We need the low bumper band for the side of a tow tug, running on round the corner to the middle of the rear. It keeps feet out and takes knocks from pallets. There is one on each side, so 120 a year.

Datum: floor, centre line, and the line through the body's front corners. The body's outer faces are 520 mm from the centre line and 1,040 mm back; the band may not stand outside them. It starts 120 mm back, where a front band ends. A horizontal steel plate carries it. That plate's edges lie at 515.2 mm and 1,035.2 mm, with a 6 mm corner radius, and its top is 120 mm above the floor. A safety scanner looks out just over that height, so nothing may rise above it. The gap to the floor may be 40 mm at most. The rear axle ends reach 483 mm from the centre line.

Between the plate's edge and the body's outer face there are 4.8 mm, and a 4.76 mm band of S235 fills them. That is thick enough to shrug off a pallet corner, and it welds straight to the plate's edge.

It is laser-cut and bent once. One leg is 920 mm long, from the front band to the rear corner; the other is 520 mm, to the centre line. The inside bend radius of 6 mm follows the plate's corner, so no gap is left to fill.

The band is 85 mm high. With its top flush with the plate, under the scanner's view, the lower edge is 35 mm above the floor. The axle ends stay 32 mm inside it.

It has no holes or notches, so it is the same either way up. Turned over, the same piece fits the other side.

The part in build123d (millimetres):

```python
"""Skirt side. Here z = 0 is the band's mid-height, 77.5 mm above the floor."""

from build123d import *

BAND, BAND_R = 4.76, 6  # skirt
HALF = 520
REAR = 1040
SKIRT_FOOT = 35
SKIRT_TOP = 120
SKIRT_SEAM = 120


def outline(*points):
    """A polygon; a point's third number rounds that corner."""
    flat = [tuple(point[:2]) for point in points]
    area = sum(a[0] * b[1] - a[1] * b[0] for a, b in zip(flat, flat[1:] + flat[:1]))
    with BuildSketch() as shape:
        Polygon(*(flat if area > 0 else flat[::-1]), align=None)
        for x, y, *radius in points:
            if radius:
                fillet(shape.vertices().sort_by_distance((x, y, 0))[0], radius[0])
    return shape.sketch


def folded(points, thickness, *radii):
    """The section of a bent sheet: one face follows the points, and the metal lies to their left. The radii are inside; the last one repeats."""
    line = [Vector(*point) for point in points]
    ways = [(b - a).normalized() for a, b in zip(line, line[1:])]
    lefts = [Vector(-way.Y, way.X) for way in ways]
    face, back = [], []
    for k, (point, before, after) in enumerate(zip(line, lefts[:1] + lefts, lefts + lefts[-1:])):
        other = point + (before + after) * (thickness / (1 + before.dot(after)))
        face.append([point.X, point.Y])
        back.append([other.X, other.Y])
        if 0 < k < len(line) - 1:
            radius, turns_left = radii[min(k, len(radii)) - 1], before.cross(after).Z > 0
            face[-1].append(radius + thickness * turns_left)
            back[-1].append(radius + thickness * (not turns_left))
    return outline(*face, *reversed(back))


def prism(sketch, start, end, plane=Plane.XY, mode=Mode.ADD):
    """Extrudes a sketch between two heights over a plane."""
    extrude(plane.offset(start) * sketch, amount=end - start, dir=plane.z_dir, mode=mode)


height = SKIRT_TOP - SKIRT_FOOT
with BuildPart() as band:
    prism(folded([(HALF, SKIRT_SEAM), (HALF, REAR), (0, REAR)], BAND, BAND_R), -height / 2, height / 2)

result = band.part
```
